- Carries the upper latch and contact of an outdoor fuse, and 100 A.
- Datum: axis of an M10 stud, at the 60 mm pad below the part. "Out" is toward the fuse.
- Hood: turns on a 5 mm rivet 66 out, 17.5 up; 35 mm wide inside. It rests on this part closed and stops on it when lifted 16°, by a tail 33 mm behind the rivet.
- Hood spring on the rivet: 15 mm across, 20 long; one leg bears 7.5 below the rivet.
- Contact leaf, 30 wide: two M4 screws 10 apart, 69 out, 35 up, on a seat sloping 30° down outward.
- Coil spring, 10 outside, 7.6 inside: starts 80 out, 17 below the datum, rising outward at 30°; 20 long when closed, with a dimple of the leaf reaching 1.2 into its outer end. The leaf must stop about 2 mm past closed.
- An M8 terminal bolt behind the stud.
- Worst load: 150 N upward, 141 out.
- 20,000 a year.

So many seats at odd angles on one current-carrying piece call for an investment casting in brass. Only the holes and joint faces are machined.

The stick decides the bar. Where the hood's tail bears, 33 mm out, the moment is 150 × (141 − 33) = 16,200 Nmm. A bar 20 mm wide and 6 mm deep would see 135 MPa, above the roughly 120 MPa at which this brass yields. A haunch below makes it 9 mm deep there: about 59 MPa.

The head is 34 mm wide, which leaves the hood 0.5 mm on each side. A 22 mm tunnel through it houses the hood's spring, and the leaf's seat bridges the tunnel. A 3 mm step carries the hood's skirt when closed.

A post reaches down to the coil spring. Its 7 mm spigot centres the spring, and a 5 mm pin 17 mm long runs up inside to stop the leaf in a hard closing. The terminal tab slopes up by 30° behind the stud.

The part in build123d (millimetres):

```python
"""Support. Origin: the stud's axis at the bar's underside, 4 mm above the pad that is the brief's datum; x points out, z up."""

from collections import namedtuple
from math import cos, radians, sin, tan
from build123d import *

POST_L = 306
PAD_T = 2
FOOT_D = 50
FOOT_H = 4
PLATE_T = 6
STUD_HOLE = 11
TERMINAL_D = 8
BAR_W = 20
TAB_ROOT = 12.5
TAB_L = 35
TAB_BOLT = 26
UPPER_TAB_ANGLE = 30
PIVOT_HOLE = 5.2
LUG_R = 5
Coil = namedtuple("Coil", "wire radius turns pitch leg free")  # free: degrees that the loose spring unwinds
ARM_COIL, HOOD_COIL = Coil(1.2, 3.9, 3.5, 1.3, 20, -40), Coil(3, 6, 5.5, 3.1, 13.5, -24)
LEDGE, HOOD_LEDGE = (coil.radius + coil.wire / 2 for coil in (ARM_COIL, HOOD_COIL))  # from a pivot to the faces that its spring's legs lie on
SPRING_L = 20
TRUNNION_AT = (110, -21)
TILT = 8
UPPER_L = 27
UPPER_Z = 275
HUB_AT = (-29, -9)
PIVOT_AT = (-53, UPPER_L + LEDGE)
BLADE_FACE = -21.5
LEAF_R = 3
LEAF_SCREW_D = 4
LEAF_SCREW_PITCH = 10
UPPER_W = 30
UPPER_T = 1
UPPER_SLOPE = 60
UPPER_LEAF_L = 65
UPPER_LIP_ANGLE = 60
CONTACT_DROP = 6
UPPER_KNEE = 30
UPPER_FOOT = 15
UPPER_SCREW = 8
BRIDGE_T = 12
SPRING_AT = 44
HOOD_AT, HEAD_X, HEAD_END, HEAD_W, LUG_GAP = (66, PLATE_T + HOOD_LEDGE), 52, 84, 34, 22
REST_L, REST_H = 7, 3  # the hood's skirt rests on this step
TUNNEL = [(HEAD_X, PLATE_T), (HEAD_END, PLATE_T), (HEAD_END, 22), (HEAD_X, 22)]
HAUNCH = [(15, 0), (15, -3.7), (62, -2), (72, 0)]
SPRING_POST = [(46, 1), (46, 0), (64, 0, 14), (71, -22), (78, -19), (74, 0, 2), (78, 0), (78, 1)]
SPRING_POST_W, CUP_D, CUP_L = 8, 13, 8
SPIGOT_D, SPIGOT_L, GUIDE_D, GUIDE_L = 7, 3, 5, 17  # the spring's guide pin stops the leaf in a hard closing
HOOD_W = 40


def at(point):
    return Pos(point[0], 0, point[1])


def along(point, length, angle):
    return point[0] + length * cos(radians(angle)), point[1] + length * sin(radians(angle))


def side_view(place):
    return place.position.X, place.position.Z


ACROSS = Rot(90, 0, 0)
POST = Pos(0, 0, FOOT_H + PAD_T)
SUPPORT = POST * Pos(0, 0, POST_L + PAD_T + FOOT_H)
CARRIER = at(TRUNNION_AT) * Rot(0, TILT, 0) * at(HUB_AT).inverse()
ARM_ON_CARRIER = Pos(0, 0, UPPER_Z) * at(PIVOT_AT)
PIVOT = CARRIER * ARM_ON_CARRIER
PIVOT_X, PIVOT_Z = side_view(PIVOT)
CROWN = at((PIVOT_X + BLADE_FACE - LEAF_R - UPPER_T, PIVOT_Z - CONTACT_DROP))
LIP_START = UPPER_LEAF_L - (LEAF_R + UPPER_T / 2) * tan(radians(UPPER_LIP_ANGLE / 2))
LEAF_ON_SUPPORT = SUPPORT.inverse() * CROWN * Rot(0, UPPER_SLOPE, 0) * Pos(-LIP_START, 0, LEAF_R)
LEAF_FOOT = Pos(0, 0, UPPER_T / 2) * Rot(0, -UPPER_KNEE, 0) * Pos(0, 0, -UPPER_T / 2)
SPRING_SEAT = LEAF_ON_SUPPORT * Pos(SPRING_AT, 0, -SPRING_L)
PAIR = [Pos(0, y, 0) for y in (-LEAF_SCREW_PITCH / 2, LEAF_SCREW_PITCH / 2)]
UPPER_LEAF_SEATS = [LEAF_ON_SUPPORT * LEAF_FOOT * Pos(-UPPER_SCREW, 0, 0) * p for p in PAIR]
UPPER_TAB = Pos(-TAB_ROOT, 0, 0) * Rot(0, UPPER_TAB_ANGLE, 0) * Pos(-TAB_BOLT, 0, PLATE_T)
UP = (Align.CENTER, Align.CENTER, Align.MIN)
DOWN = (Align.CENTER, Align.CENTER, Align.MAX)


def outline(corners):
    """A polygon with rounded corners."""
    with BuildSketch() as shape:
        Polygon(*[corner[:2] for corner in corners], align=None)
        for x, y, radius in [corner for corner in corners if len(corner) == 3]:
            fillet(shape.vertices().sort_by_distance((x, y, 0))[0], radius)
    return shape.sketch


def slab(corners, width, mode=Mode.ADD):
    """Extrudes a side view evenly about the middle plane."""
    return extrude(Plane.XZ * outline(corners), width / 2, both=True, mode=mode)


def terminal_bar(length, angle):
    """A round foot, a bar on it, and a slanted terminal tab."""
    throat, end = (along((-TAB_ROOT, 0), -reach, -angle) for reach in (PLATE_T, TAB_L))
    inside = (PLATE_T * tan(radians(angle / 2)) - TAB_ROOT, PLATE_T, 3)
    with BuildPart() as part:
        slab([(length, 0), (length, PLATE_T), inside, along(end, PLATE_T, 90 - angle), end, throat, (throat[0], 0)], BAR_W)
        fillet(part.faces().sort_by(Axis.X)[0].edges().sort_by(SortBy.LENGTH)[:2], 5)
        revolve(Plane.XZ * outline([(0, -FOOT_H), (FOOT_D / 2, -FOOT_H), (FOOT_D / 2, 0, 3), (0, 0)]), Axis.Z)
    return part.part


machined = True

seat = [side_view(LEAF_ON_SUPPORT * LEAF_FOOT * Pos(x, 0, 0)) for x in (-2, -UPPER_FOOT)]
with BuildPart() as part:
    add(terminal_bar(HEAD_X, UPPER_TAB_ANGLE))
    slab(HAUNCH, BAR_W)
    slab([(HEAD_X, 0), (HEAD_END, 0), (HEAD_END, PLATE_T), (HEAD_X, PLATE_T)], HEAD_W)
    with Locations((HEAD_END - REST_L / 2, 0)):
        Box(REST_L, HOOD_W, REST_H, align=UP)
    slab([(HOOD_AT[0] - LUG_R, PLATE_T), (HEAD_END, PLATE_T), *seat], UPPER_W)  # the leaf's seat bridges the hood's spring
    with BuildSketch(Plane.XZ), Locations(HOOD_AT):
        Circle(LUG_R)
        Rectangle(2 * LUG_R, HOOD_LEDGE, align=(Align.CENTER, Align.MAX))
    extrude(amount=HEAD_W / 2, both=True)
    slab(TUNNEL, LUG_GAP, Mode.SUBTRACT)
    slab(SPRING_POST, SPRING_POST_W)
    with Locations(SPRING_SEAT):
        Cylinder(CUP_D / 2, CUP_L, align=DOWN)
        Cylinder(SPIGOT_D / 2, SPIGOT_L, align=UP)
        Cylinder(GUIDE_D / 2, GUIDE_L, align=UP)
    if machined:
        Hole(STUD_HOLE / 2)
        with Locations(UPPER_TAB):
            Hole(TERMINAL_D / 2, PLATE_T)
        with Locations(at(HOOD_AT) * ACROSS):
            Hole(PIVOT_HOLE / 2)
        with Locations(*UPPER_LEAF_SEATS):
            Hole(LEAF_SCREW_D / 2, BRIDGE_T)

result = part.part
```
